The control cabinet of a driverless truck, with its sensor tower about 100 kg, stands on two posts and is bolted down from below. Its floor is 2 mm sheet, too thin for a thread, so this part lies on it inside, over each post. The post's top plate is 8 mm thick. Two M8 × 18 screws come up through it and the floor, 148 mm apart and 362 mm from the cabinet's middle. The cabinet's end wall begins at 383 mm. Between the screws, 64 mm behind the front one, a loom of ten cables, up to 7 mm thick and in two rows, rises 368 mm from the middle; it uses one post only. Emergency braking reaches about 2.7 m/s². The yearly number is 300.

The floor needs a thread and something to spread the load, and a flat plate gives both. I cut it from S235, 8 mm thick: the screws have 18 − 8 − 2 = 8 mm left, so they fill the thread and end flush, with no sharp end beside the cables.

It is 180 × 49 mm and lies against the end wall, to which the floor is joined, so braking loads pass into a stiff corner. They are small. With the mass 350 mm up, 100 × 2.7 × 0.35 = 95 N m, or about 320 N for each of the two screws in tension.

A slot of 60 × 20 mm between the threads passes the loom, whose two rows are 16 mm thick. That leaves only 2 mm on each side, where a square rim can chafe the cables, so I round the slot's rims by 1 mm on both faces. The floor and the post's top plate have the same slot, and I ask their designers to round its rims too, by 0.5 mm in the sheet and 1 mm in the plate. Only one post carries cables, but I cut the slot in both plates. The part is flat and its threads go right through, so turned over it fits the other side, and one drawing serves both.

CAD program (FreeCAD, mm):

```python
"""Cabinet foot. x runs rearward, with the front screw at 1186; y starts at the cabinet's middle, and z at half the plate's thickness."""

import FreeCAD as App
import Part
from FreeCAD import Vector

CABINET_Y = 389

LOOM_X = 1250
LOOM_HOLE = Part.makeBox(60, 20, 8, Vector(LOOM_X - 30, 358, -4))
LOOM_HOLE = LOOM_HOLE.makeFillet(8, [e for e in LOOM_HOLE.Edges if abs(e.CenterOfMass.z) < 0.1])
CAP_BOLTS = [(x, y) for x in (1186, 1334) for y in (-362, 362)]
END_WALL_T = 6


def cap_plate(outer, hole):
    """The plate on top of a post, or the one over it inside the cabinet."""
    plate = Part.makeBox(180, outer - 334, 8, Vector(1170, 334, -4))
    corners = [e for e in plate.Edges if abs(e.CenterOfMass.z) < 0.1 and e.CenterOfMass.y < 334.1]
    plate = plate.makeFillet(8, corners)
    bolts = [Part.makeCylinder(hole / 2, 8, Vector(x, y, -4)) for x, y in CAP_BOLTS[1::2]]
    return plate.cut(bolts).cut(LOOM_HOLE)


def make_cabinet_foot():
    """The slot's rims are rounded on both faces, as either may lie on top beside the cables."""
    foot = cap_plate(CABINET_Y - END_WALL_T, 8)
    middles = [(e, e.CenterOfMass) for e in foot.Edges]
    rims = [e for e, p in middles if abs(p.x - LOOM_X) < 31 and abs(p.y - 368) < 11 and abs(p.z) > 3.9]
    return foot.makeFillet(1, rims)


result = make_cabinet_foot()
Part.show(result)
```
